Joining a plate tray, a drive belt and a drain pipe to one rail carriage is this part's job in a liquid dispenser; 200 a year, with splashes. From the middle of the carriage's rear face (x along the rail, y to the rear, z up), the carriage has M3 threads, 3.5 deep, at ±10, ±10; the tray's tongue, 36 wide and 7 thick, rests at z = 16 back to y = 28, with M4 screws from above at y = 12.5 and 22.5 and a 3 mm dowel in its end at x = 10, z = 19.5. The belt, 6 wide, runs at y = −6.5 with its back at z = 32.5 under a clamp with M3 at x = ±10, y = 4; pipe clips need M4 at x = −26.75, y = 8 and 20, z = 16, and a switch flag M3 at x = 0, z = 0 and −8. At the −x end of the travel the head of the end stop's screw, 5.5 wide, stands at x = −26.7, z = 11 and reaches back to y = 1. A hand puts 100 N down on the tray at y = −121.

The hand's load tips the tongue about the front of its seat, and the rear M4 takes 12,100 x 22.5/(12.5² + 22.5²) = 410 N. The seat is therefore a shelf 10.5 mm thick, tapped right through.

Belt and tongue lie one above the other, so the bracket becomes a C, milled from 6061. The lower jaw is the shelf; the upper one carries the belt and its clamp. Two 8 mm holes in the upper jaw pass the tray screws and their driver. The belt lies in a rebate 0.5 mm deep.

The C's back has a slot for the dowel, 3.05 wide and 5 high. It sets the tray sideways and leaves its height to the shelf. The carriage screws sit 3 mm deep in an 8 mm plate; the upper two are reached through 6 mm bores along the shelf.

A side ledge, level with the seat, carries the pipe clips. A 5.5 mm radius joins it to the plate below.

CAD program (FreeCAD, mm):

```python
"""Carrier bracket."""

import math

import FreeCAD as App
import Part
from FreeCAD import Vector

UP = Vector(0, 0, 1)
REAR = Vector(0, 1, 0)
SIDES = (-1, 1)
CLEAR = {2.5: 2.9, 3: 3.4, 4: 4.5, 5: 5.5}
COUNTERBORE = {3: 6, 4: 8}
SHEET = 1.5
UPRIGHT_T = 8
DATUM_Y = SHEET + UPRIGHT_T  # rear face of the upright, the frame plate that carries the rail
CLIP_REACH = 8
RAIL_GROOVE = 1
BLOCK_H = 13
BLOCK_HOLES = 20
RAIL_Y = DATUM_Y - RAIL_GROOVE
BLOCK_Y = RAIL_Y + BLOCK_H
SLIDE_T = 8
SLIDE_SINK = 3
FLAG_HOLES = (0, 8)
CARRIER_X = -25
CARRIER_Z = 68
CARRIER_W = 36
CARRIER_LOW, CARRIER_TOP, BELT_SHELF, BELT_SHELF_T, BELT_REBATE = -14, 33, 10, 7, 0.5
BELT_W = 6
BELT_Y = 15
CLAMP_SCREW_X = 10
TRAY_Z = 81
TRAY_FLOOR = 5
TRAY_RIM = 5
TRAY_TOP = TRAY_Z + TRAY_FLOOR + TRAY_RIM
TONGUE_T = 7
TONGUE_LAP = 28
TONGUE_SCREW_Y = (12.5, 22.5)
TONGUE_Z = TRAY_TOP - TONGUE_T / 2
TONGUE_SCREWS = [(CARRIER_X, BLOCK_Y + y) for y in TONGUE_SCREW_Y]
CARRIER_DEEP, TONGUE_SEAT, TONGUE_SHELF_T = TONGUE_LAP + 6, TRAY_TOP - TONGUE_T - CARRIER_Z, 10.5
TONGUE_DOWEL_X, TONGUE_DOWEL_SLOT = CARRIER_X + 10, (3.05, 5, 1.25)  # width, height, corner
TROUGH_X = -66.75
PIPE_D = 7
PIPE_X = TROUGH_X + 3.5
PIPE_CLIP_Y, LEDGE_Y, LEDGE_R = (29.5, 41.5), (2, 26), 5.5  # the ledge of the carrier bracket that carries the pipe
PIPE_SCREWS = [(PIPE_X + PIPE_D / 2 + CLIP_REACH, y) for y in PIPE_CLIP_Y]


def square(pitch):
    return [(sx * pitch / 2, sy * pitch / 2) for sx in SIDES for sy in SIDES]


def block(x, y, z):
    return Part.makeBox(x[1] - x[0], y[1] - y[0], z[1] - z[0], Vector(x[0], y[0], z[0]))


def bore(point, way, d, depth):
    """A drill that enters at the point, through the face that looks that way."""
    return Part.makeCylinder(d / 2, depth, point, way * -1)


def counterbored(point, way, m, sink, depth):
    return [bore(point, way, CLEAR[m], depth), bore(point, way, COUNTERBORE[m], sink)]


x, shelf, roof, ledge = (-CARRIER_W / 2, CARRIER_W / 2), TONGUE_SEAT - TONGUE_SHELF_T, CARRIER_TOP - BELT_SHELF_T, PIPE_X - CARRIER_X

profile = [(0, CARRIER_LOW), (SLIDE_T, CARRIER_LOW), (SLIDE_T, shelf), (CARRIER_DEEP, shelf), (CARRIER_DEEP, CARRIER_TOP), (-BELT_SHELF, CARRIER_TOP), (-BELT_SHELF, roof),
           (TONGUE_LAP, roof), (TONGUE_LAP, TONGUE_SEAT), (0, TONGUE_SEAT)]
points = [Vector(x[0], y, z) for y, z in profile]
body = Part.Face(Part.makePolygon(points + points[:1])).extrude(Vector(CARRIER_W, 0, 0))

arm = block((ledge, x[0]), LEDGE_Y, (shelf, TONGUE_SEAT))

# The root of the ledge, rounded where it meets the side of the slide plate
y = LEDGE_Y[0]
arc_start = Vector(x[0] - LEDGE_R, y, shelf)
arc_mid = Vector(x[0] - LEDGE_R + LEDGE_R * math.sqrt(0.5), y, shelf - LEDGE_R + LEDGE_R * math.sqrt(0.5))
arc_end = Vector(x[0], y, shelf - LEDGE_R)
arc = Part.Arc(arc_start, arc_mid, arc_end).toShape()
rest = Part.makePolygon([arc_end, Vector(x[0], y, CARRIER_LOW), Vector(0, y, CARRIER_LOW), Vector(0, y, TONGUE_SEAT),
                         Vector(ledge, y, TONGUE_SEAT), Vector(ledge, y, shelf), arc_start])
root = Part.Face(Part.Wire([arc] + rest.Edges)).extrude(REAR * (SLIDE_T - LEDGE_Y[0]))

bracket = body.multiFuse([arm, root]).removeSplitter()

cuts = [block(x, (-BELT_SHELF, BELT_Y + BELT_W / 2 + 0.5 - BLOCK_Y), (CARRIER_TOP - BELT_REBATE, CARRIER_TOP))]
for px, pz in square(BLOCK_HOLES):
    cuts += counterbored(Vector(px, CARRIER_DEEP, pz), REAR, 3, CARRIER_DEEP - SLIDE_T + SLIDE_SINK, CARRIER_DEEP)
for z in FLAG_HOLES:
    cuts.append(bore(Vector(0, SLIDE_T, -z), REAR, 3, SLIDE_T))

# the tray's dowel sets it sideways, and leaves its height to the shelf
slot_w, slot_h, slot_r = TONGUE_DOWEL_SLOT
slot_x, slot_z = TONGUE_DOWEL_X - CARRIER_X, TONGUE_Z - CARRIER_Z
slot = block((slot_x - slot_w / 2, slot_x + slot_w / 2), (TONGUE_LAP, CARRIER_DEEP), (slot_z - slot_h / 2, slot_z + slot_h / 2))
cuts.append(slot.makeFillet(slot_r, [e for e in slot.Edges if e.BoundBox.YLength > 1]))

for d, points in ((3, [(s * CLAMP_SCREW_X, SLIDE_T / 2) for s in SIDES]), (COUNTERBORE[4], [(0, y) for y in TONGUE_SCREW_Y])):
    for px, py in points:
        cuts.append(bore(Vector(px, py, CARRIER_TOP), UP, d, BELT_SHELF_T))
for px, py in TONGUE_SCREWS + PIPE_SCREWS:
    cuts.append(bore(Vector(px - CARRIER_X, py - BLOCK_Y, TONGUE_SEAT), UP, 4, TONGUE_SHELF_T))

for tool in cuts:
    bracket = bracket.cut(tool)

result = bracket.removeSplitter()
Part.show(result)
```
